Lamp, antennas and a scanner on a small boat ride on this mast, 100 a year. Measured from its foot, it stands in a socket of 38.5 mm bore, 150 mm deep, with an M6 bolt across the boat at 142 mm. Its top ends at 942 mm in a fitting of 38.3 mm bore. A connector of 33.7 mm diameter is bonded inside the foot; four flutes, 3 mm deep, let water down past it, and one of them faces forward. Six 3 mm cables run up from it; one leaves forward at 312 mm, to the scanner. In a capsize the water drags on the head with 200 N sideways, about 820 mm above the socket's mouth. The socket drains forward, 4 mm above the foot. Spray and salt reach everything.

The sockets call for a 1.5 inch tube, and the connector limits the wall. Drawn 6061-T6 of 38.1 × 2.1 mm leaves a bore of 33.9 mm, just enough. It is a stock tube, so the work is one saw cut at 942 mm and a drilling jig.

The bending moment is 200 × 0.82 = 164 N·m. The weakest section is at the 6.4 mm bolt hole, which lies on the stressed sides: about 1,570 mm³, so 105 MPa nominal. 6061-T6 yields at about 240 MPa.

A 12 mm hole at 312 mm takes a grommet for the scanner's cable. A 6 mm hole 5 mm above the foot faces the socket's drain, so water that gets in runs out. The tube is anodised after drilling.

CAD program (OpenSCAD, mm):

```openscad
// Mast tube.

$fn = 96;

TUBE_D = 38.1;
TUBE_WALL = 2.1;
SOCKET_TOP = 1204;
SOCKET_DEPTH = 150;
MAST_PIN_Z = 1196;
MAST_BAR_Z = 2044;
COLLAR_SEAT = 48;
LIDAR_Z = 1408;

MAST_FOOT = SOCKET_TOP - SOCKET_DEPTH;
LIDAR_LEAD_Z = LIDAR_Z - 42;
MAST_L = MAST_BAR_Z - COLLAR_SEAT - MAST_FOOT;

// What a hole takes out of a piece, down from its mouth at z = 0.
module bore(d, depth, above = 2) {
    translate([0, 0, -depth])
        cylinder(d = d, h = depth + above);
}

module mast_holes() {
    translate([TUBE_D / 2, 0, MAST_PIN_Z - MAST_FOOT])
        rotate([0, 90, 0])
            bore(6.4, TUBE_D + 2);
    translate([0, -TUBE_D / 2, LIDAR_LEAD_Z - MAST_FOOT])
        rotate([90, 0, 0])
            bore(12, 5);
    // the last drains the tube
    translate([0, -TUBE_D / 2, 5])
        rotate([90, 0, 0])
            bore(6, 5);
}

difference() {
    linear_extrude(MAST_L)
        difference() {
            circle(d = TUBE_D);
            circle(r = TUBE_D / 2 - TUBE_WALL);
        }
    mast_holes();
}
```
